This nut clamps the front bearings of a milling spindle and keeps chips and coolant out at 25,000 rpm. Distances run forward from the bearing's front face.
- Shaft: 45 mm journal to 5, then a relief, then M44 x 1 from 7.7 to 19. The nose face is at 20 and the nut must stay behind it.
- Bearing inner ring: press on it between 45 and 51 mm only.
- The fixed cover has two ribs, 52.4 to 56 and 60.4 to 64 mm across, with tips at 14. The floors beside them are at 10.5. Its outer bore is 68.4 mm.
- Sealing air arrives from behind, along the shaft side.
- Nothing may rub; radial gaps should be 0.2 mm.
- It must run true and be tightened from the front.
- 300 a year.

At this speed a rubbing seal would burn: the 68 mm rim moves at 89 m/s. So the nut interlocks with the cover instead. Two grooves, each 2.2 mm wide and 3.5 deep, take the cover's ribs. With the 68 mm rim they make five radial gaps of 0.2 mm in a row, with 0.5 mm left at the rib ends.

Such gaps need a nut that runs true, and a thread alone does not centre it. A ground pilot bore, 45.01 mm, therefore sits on the journal behind the thread.

The hub is 49.5 mm outside, so it presses on the inner ring alone and leaves a way for the sealing air. The front lies 1.5 mm behind the nose face.

It is turned from 42CrMo4; pilot and end face are ground and the whole is blackened. Four 3 mm holes in the front take a pin spanner. Thread lock on the M44 thread keeps the nut from working loose, and so holds the bearings' preload.

The model, in OpenSCAD:

```openscad
// Labyrinth nut. Centred on the journal, it preloads the front bearings; its ribs run between those of the cover.
// z = 0 is the nut's front face; z rises towards the bearing, which it meets at 18.5.
// FRONT_Z (bearing) and NUT_Z (nut's front) are measured back from the nose face.

$fn = 192;
eps = 0.01;

FRONT_BORE = 45;
FRONT_Z = 20;
NUT_Z = 1.5;
NUT_THREAD = 44;
NUT_FLANGE = 4;
NUT_HUB_D = 49.5;
NUT_PILOT = 5;
NUT_PINS = circle_of(29, 4);
MAZE_D = 52;
MAZE_RIB = 1.8;
MAZE_GAP = 0.2;
MAZE_H = 3.5;
MAZE_STEP = 2 * (MAZE_RIB + MAZE_GAP);
MAZE_GROOVE = MAZE_RIB + 2 * MAZE_GAP;
NUT_D = MAZE_D + 4 * MAZE_STEP;
NUT_GROOVES = [for (i = [0, 2]) MAZE_D + i * MAZE_STEP + MAZE_GROOVE];  // mean diameters
PIN_D = 3;
PIN_DEPTH = 2.2;

function circle_of(r, count, start = 0) =
    [for (i = [0 : count - 1]) let (a = start + 360 * i / count) [r * cos(a), r * sin(a)]];

// Length of a 140 degree drill point.
function point(d) = d / 2 * tan(20);

// Round piece from its outside and inside, each as [diameter, height], rising.
module turned(outside, inside) {
    rotate_extrude()
        polygon([
            for (p = outside) [p[0] / 2, p[1]],
            for (i = [len(inside) - 1 : -1 : 0]) [inside[i][0] / 2, inside[i][1]]
        ]);
}

// Ring groove, open at the top.
module groove(d0, d1, z, width) {
    translate([0, 0, z])
        rotate_extrude()
            translate([d0 / 2, 0])
                square([(d1 - d0) / 2, width + eps]);
}

// Blind holes from the bottom face, at full diameter to the given depth.
module drilled(places, d, depth) {
    for (p = places)
        translate(p)
            rotate_extrude()
                polygon([[0, -eps], [d / 2, -eps], [d / 2, depth], [0, depth + point(d)]]);
}

NUT_H = FRONT_Z - NUT_Z;
NUT_CHAMFER = 0.5;
BORE_CHAMFER = 0.3;
NUT_OUT = [
    [NUT_D - 2 * NUT_CHAMFER, 0],
    [NUT_D, NUT_CHAMFER],
    [NUT_D, NUT_FLANGE + MAZE_H],
    [NUT_HUB_D, NUT_FLANGE + MAZE_H],
    [NUT_HUB_D, NUT_H]
];
NUT_THREAD_L = NUT_H - NUT_PILOT - 1;
PILOT_PLAY = 0.01;
PILOT_D = FRONT_BORE + PILOT_PLAY;
NUT_IN = [
    [NUT_THREAD + 2 * BORE_CHAMFER, 0],
    [NUT_THREAD, BORE_CHAMFER],
    [NUT_THREAD, NUT_THREAD_L],
    [PILOT_D, NUT_THREAD_L],
    [PILOT_D, NUT_H - BORE_CHAMFER],
    [PILOT_D + 2 * BORE_CHAMFER, NUT_H]
];

difference() {
    turned(NUT_OUT, NUT_IN);
    for (d = NUT_GROOVES)
        groove(d - MAZE_GROOVE, d + MAZE_GROOVE, NUT_FLANGE, MAZE_H);
    drilled(NUT_PINS, PIN_D, PIN_DEPTH);
}
```
